The last piece of a laser cutting head guides nitrogen and beam onto the sheet, and is also the electrode by which the head senses its height, so it must conduct. It screws by hand into a ceramic holder: M14 × 1, 8 mm deep, with a flat lower face 26 mm across.

The tip has to lie 12 mm below that face, and runs 1 mm over the sheet. The beam's focus is 3 mm below the tip; at any height the beam is at most a sixth as wide as its distance to the focus. The head's focus ring can move the focus 9 mm up or down from there. Gas comes at 16 bar. Expect spatter, reflected laser light and the odd touch on the sheet. With each new head we ship one: 50 a year.

Copper conducts the sensing signal, reflects much of the stray laser light and carries heat away from the tip. It is turned, threaded and drilled from bar.

The orifice is 1.5 mm wide and about 3 mm long. At its inner end the beam is 6 mm from the focus and so about 1 mm wide, which leaves some 0.25 mm a side for imperfect centring. That holds for the focus as given: set 3 mm deeper, the beam fills the orifice, and at the ring's lower end it is over 2 mm wide there and burns the copper. For a deeper focus a nozzle with a wider orifice must be fitted first, 3 mm for the deepest. That one takes four times the gas, so the head's gas fitting, only 3 mm inside, and its hose must then be wider too, or much of the 16 bar is lost before the nozzle. Above it a drill's cone opens to an 8 mm bore, where the beam is under 4 mm wide even at the top, or just over 5 mm with the focus at its deepest.

Outside, the nozzle tapers from 26 mm, the holder's own width, to a 4 mm tip, so that little metal faces the sheet beside the cut. The 4 mm cylinder above the taper gives fingers a grip. A flat shoulder meets the ceramic. The thread is 5 mm long above a 2 mm relief; together they stay 1 mm short of the holder's depth, so the shoulder always seats first.

The part in CadQuery (millimetres):

```python
"""Nozzle. z runs up from the tip, and the holder's lower face is at z = 12."""

import math
import cadquery as cq

NOZZLE_D = 26
NOZZLE_H = 12
NOZZLE_THREAD = 14
ORIFICE = 1.5

NOZZLE_TOP, NOZZLE_RELIEF, NOZZLE_BORE, NOZZLE_THROAT = NOZZLE_H + 7, 2, 8, 5

outside = [
    (2, 0),
    (NOZZLE_D / 2, NOZZLE_H - 4),
    (NOZZLE_D / 2, NOZZLE_H),
    ((NOZZLE_THREAD - 1.6) / 2, NOZZLE_H),
    ((NOZZLE_THREAD - 1.6) / 2, NOZZLE_H + NOZZLE_RELIEF),
    (NOZZLE_THREAD / 2, NOZZLE_H + NOZZLE_RELIEF),
    (NOZZLE_THREAD / 2, NOZZLE_TOP),
]
inside = [
    (ORIFICE / 2, 0),
    (ORIFICE / 2, NOZZLE_THROAT - (NOZZLE_BORE - ORIFICE) / 2 / math.tan(math.radians(59))),
    (NOZZLE_BORE / 2, NOZZLE_THROAT),
    (NOZZLE_BORE / 2, NOZZLE_TOP),
]

nozzle = (
    cq.Workplane("XZ")
    .polyline(outside + inside[::-1])
    .close()
    .revolve(360, (0, 0), (0, 1))
)

result = nozzle
```
